- Spreads the load of a satellite receiver's mount under a boat's plastic deck.
- Datum: the mount's axis and the deck's underside, in mm.
- Deck: flat ASA, 3 thick.
- Mount above the deck: a round foot, 74 across. Four M5 screws come down on radius 29, at 45 degrees to the boat's axis; their nuts are 8 across flats.
- A 5 mm lead comes down 27 aft of the axis, through a 12.5 hole in the deck, and bends away below.
- Load: a road shock of 5 g on the 0.8 kg receiver, 40 N at about 110 above the deck, from any side.
- Inside the hull: damp, not wet. 120 a year.

The shock gives 40 x 0.11 = 4.4 N m. The screws stand 41 mm apart, so under a shock along or across the boat two of them pull with 4.4 / (2 x 0.041) = 54 N each. Along a diagonal one screw pulls alone, 58 mm from its opposite: 4.4 / 0.058 = 76 N. A nut bears on only about 14 mm2, so that is 5 MPa, which ASA stands. Tightening is worse: just 1 N m draws an M5 screw with about 1 kN, or 71 MPa under the nut, and ASA yields at about 40. So a metal disc takes it.

I cut it by laser from 3 mm aluminium 5052. It is flat and needs no tool, and anodising is enough in a damp hull. At 84 mm across it reaches 5 mm past the foot all round, so the deck does not bend over the same line above and below.

The screw holes are 5.5 mm. The lead's hole is 20 mm, much wider than the lead, which can then turn away without rubbing on a metal edge. It still leaves 5 mm of plate at the rim. Tumbling takes the burr off.

CAD program (CadQuery, mm):

```python
"""Foot plate. z = 0 is its lower face, so the deck's underside lies at z = 3. y runs aft from the mount's axis."""

import cadquery as cq

CLEAR = {3: 3.4, 4: 4.5, 5: 5.5, 6: 6.6}  # clearance holes
PLATE_T = 3  # backing plates
FOOT_D = 74
FOOT_SCREW_R = 29
FOOT_GLAND_Y = 27

d = FOOT_D + 10
thickness = PLATE_T
screw_hole = CLEAR[5]
lead_hole = 20

disc = (
    cq.Workplane("XY")
    .circle(d / 2)
    .polarArray(FOOT_SCREW_R, 45, 360, 4)
    .circle(screw_hole / 2)
    .pushPoints([(0, FOOT_GLAND_Y)])
    .circle(lead_hole / 2)
    .extrude(thickness)
)

result = disc
```
